This is the fixed core of a 14 mm brushless outrunner for a micro quadcopter. Heights are on the motor axis from the mounting face. Two ball bearings, 1.5 x 4 x 2 mm, carry the shaft. The lower one's outer face is at 0, and the upper one's at 7.7 mm, where the shaft's collar runs on it. The stator has a 5.04 mm bore and a 6.3 mm yoke, and must sit from 4.1 to 7.1 mm. Its coils and wires hang down to 3.2 mm, from 3.3 mm radius outward, and three leads leave to one side, just above the foot. The rotor's rim turns at 7 mm radius, down to 3.9 mm. Two M2 screws, opposite each other on a 9 mm circle and at 45 degrees to the leads, enter 1.8 mm from below; the motor's corner of the aircraft decides which diagonal they lie on, and all four motors use the same part. A crash puts 20 N downward on it. Quantity: 12,000 a year.

Bearing seats and stator seat must share one axis, so the part is turned from 6061 bar, then milled to its lobes and tapped.

The tube is 5 mm across, which leaves a 0.5 mm wall round the upper bearing. The lower one sits in the foot's 7.6 mm hub, with 1.8 mm round it, and 1.5 mm at the screw holes. Their seats are 3.99 mm, a light 0.01 mm press, with a 3.3 mm bore between them as shoulder. A shallow groove at each shoulder lets the bearing seat fully, and 0.15 mm chamfers start it straight.

A 5.8 mm collar ends at 4.1 mm and sets the stator's height. It stays 0.4 mm inside the coils.

The foot is 2 mm thick, so the screws' 1.8 mm of thread ends inside it. Four lobes carry the holes, and the space between them saves mass. The two lobes beside the leads are 3 mm high and guard them, still 0.9 mm under the rotor's rim.

CAD program (build123d, mm):

```python
"""Motor base. The leads leave toward +y, between the two tall lobes."""

import math
from build123d import *

M2 = 2
MOTOR_PCD = 9                                   # standard foot of 11xx motors
FOOT_T, LOBE_D, FOOT_HUB_D, FOOT_FILLET, GUARD_T, GUARD_R = 2, 3.6, 7.6, 1.3, 3, 3.5
BEARING_OD = 4
BEARING_W = 2
TUBE_D, TUBE_H, TUBE_BORE, COLLAR_D = 5, 7.7, 3.3, 5.8
LEAD_IN = 0.15
RELIEF_W, RELIEF_DEPTH = 0.5, 0.05              # lets each bearing reach its shoulder
STATOR_Z = 4.1
BELL_D = 14
BEARING_PRESS = 0.01
SEAT_D = BEARING_OD - BEARING_PRESS
ON_FLOOR = (Align.CENTER, Align.CENTER, Align.MIN)


def level(z):
    return Plane.XY.offset(z)


def outline(corners, plane=Plane.XY):
    """A closed polygon; a corner's third number is its radius."""
    with BuildSketch(plane, mode=Mode.PRIVATE) as sketch:
        with BuildLine():
            Polyline(*(corner[:2] for corner in corners), close=True)
        make_face()
        for u, v, radius in (corner for corner in corners if len(corner) == 3):
            fillet(sketch.vertices().sort_by_distance((u, v))[0], radius)
    return sketch.sketch


def sharp_corners(sketch):
    """The vertices at which a sketch's edges meet at an angle."""
    ways = lambda v: [e.tangent_at(0 if (e @ 0 - Vector(v)).length < 1e-4 else 1) for e in sketch.edges() if min((e @ t - Vector(v)).length for t in (0, 1)) < 1e-4]
    return [v for v in sketch.vertices() if len(w := ways(v)) == 2 and abs(w[0].dot(w[1])) < 0.999]


def foot_plan():
    with BuildSketch(mode=Mode.PRIVATE) as plan:
        Circle(FOOT_HUB_D / 2)
        for turn in (45, -45):
            SlotCenterToCenter(MOTOR_PCD, LOBE_D, rotation=turn)
        fillet(sharp_corners(plan.sketch_local), FOOT_FILLET)
    return plan.sketch


def guard_plan():
    """What stays tall: the hub, and the two lobes that guard the leads."""
    with BuildSketch(mode=Mode.PRIVATE) as plan:
        add(outline([(0, -2 * GUARD_R), (BELL_D, BELL_D * math.sqrt(3) - 2 * GUARD_R), (-BELL_D, BELL_D * math.sqrt(3) - 2 * GUARD_R)]))
        fillet(plan.vertices().sort_by(Axis.Y)[0], GUARD_R)
    return plan.sketch


with BuildPart() as base:
    extrude(foot_plan(), amount=GUARD_T)
    with BuildSketch(level(FOOT_T)):
        Circle(BELL_D / 2)
        add(guard_plan(), mode=Mode.SUBTRACT)
    extrude(amount=GUARD_T, mode=Mode.SUBTRACT)
    Cylinder(COLLAR_D / 2, STATOR_Z, align=ON_FLOOR)
    Cylinder(TUBE_D / 2, TUBE_H, align=ON_FLOOR)
    chamfer(base.faces().sort_by(Axis.Z)[-1].edges(), LEAD_IN)
    Hole(TUBE_BORE / 2)
    with Locations((0, 0, 0), (0, 0, TUBE_H - BEARING_W)):
        Cylinder(SEAT_D / 2, BEARING_W, align=ON_FLOOR, mode=Mode.SUBTRACT)
    mouths = [e for e in base.edges().filter_by(GeomType.CIRCLE) if abs(e.radius - SEAT_D / 2) < 1e-6 and not 0.1 < e.center().Z < TUBE_H - 0.1]
    chamfer(mouths, LEAD_IN)
    with Locations((0, 0, BEARING_W - RELIEF_W), (0, 0, TUBE_H - BEARING_W)):
        Cylinder(SEAT_D / 2 + RELIEF_DEPTH, RELIEF_W, align=ON_FLOOR, mode=Mode.SUBTRACT)
    with PolarLocations(MOTOR_PCD / 2, 4, 45):
        Hole(M2 / 2)

result = base.part
```
